A two-legged robot of 9.4 kg with its load stands on this part, sometimes on one foot. Twenty robots are built a year, with two feet each.

- Datum: the point on the foot's top face under the ankle's centre, which is 35 mm higher.
- Two ankle lugs stand on the top face, ahead of and behind the datum, and reach 19 mm out. Each has holes for two M3 screws, 15.3 mm out and 8 mm to each side, with a 3 mm pin between them.
- Two ball seats, 28 mm across, stand 62 mm behind the datum and 19.5 mm to each side. Each has an 8 mm spigot and four M2 screws on a 23.4 mm circle.
- Each seat pushes or pulls with up to 520 N if the foot is jammed.
- The unladen robot's mass centre is 468 mm above the floor and 34 mm behind the ankle. It must stand on a 3° slope.
- The other foot's middle is 137 mm away.
- Rubber is glued underneath, for dry indoor floors.

The heel comes first. A 3° slope moves the load 468 × tan 3° = 25 mm back, to 59 mm behind the ankle, and the ball seats reach 76 mm. The plate ends at 77 mm, and reaches 83 mm forward. At 80 mm wide, it leaves 57 mm between the feet.

It is laser-cut from 6.35 mm 6061-T6 plate, with 20 mm corners, then drilled, tapped and reamed. The thickness gives the M2 and M3 screws enough thread.

Four pockets milled from below lighten it and leave a 2 mm skin, a 6 mm rim and a spine down the middle. They stay clear of the lugs' screws and the ball seats. The top remains flat for its fittings, and the rubber covers the pockets.

If the foot jams, 1,040 N act 43 mm behind the lug. The section through the rear pockets then sees about 130 MPa, half the alloy's yield strength.

CAD program (CadQuery, mm):

```python
"""Foot."""

from math import cos, radians, sin
import cadquery as cq

BOTH = (1, -1)
lead_in = 0.3
dowel_d = 3
plate_t = 6.35
ankle_y = -41
lug_screws, lug_pin = [(15.3, 8), (15.3, -8)], (15.3, 0)
seat_screw_r = 11.7
spigot_d = 8
ankle_seat = (19.5, 21)
foot_w, foot_l, foot_r, foot_front = 80, 160, 20, 83
foot_skin, foot_pockets = 2, [(19.5, -50, 54, 29), (25, 14, 64, 18)]  # lighten the foot from below, on each side: x, y, length and width


def ring(r, count, start=0):
    return [(r * cos(radians(start + 360 * k / count)), r * sin(radians(start + 360 * k / count))) for k in range(count)]


lug_holes = [(y, side * x) for side in BOTH for x, y in lug_screws]
lug_pins = [(lug_pin[1], side * lug_pin[0]) for side in BOTH]
seat_screws = ring(seat_screw_r, 4, 45)


def joint_holes(body, ball_x, ball_y):
    """Tapped holes and a pin hole for each of two lugs, and a pilot and tapped holes for each ball seat."""
    return (
        body.faces(">Z").workplane(origin=(0, 0, 0))
        .pushPoints(lug_holes).hole(3)
        .pushPoints(lug_pins).hole(dowel_d)
        .pushPoints([(side * ball_x, ball_y) for side in BOTH])
        .cskHole(spigot_d, spigot_d + 2 * lead_in, 90)
        .pushPoints([(side * ball_x + x, ball_y + y) for side in BOTH for x, y in seat_screws])
        .hole(2)
    )


part = (
    cq.Workplane("XY")
    .center(0, foot_l / 2 - foot_front)
    .rect(foot_w, foot_l)
    .extrude(-plate_t)
    .edges("|Z")
    .fillet(foot_r)
)
for x, y, length, width in foot_pockets:
    part = part.cut(
        cq.Workplane("XY", origin=(0, 0, -plate_t))
        .pushPoints([(x, y), (-x, y)])
        .slot2D(length, width, 90)
        .extrude(plate_t - foot_skin)
    )
part = joint_holes(part, ankle_seat[0], ankle_seat[1] - ankle_y)

result = part
```
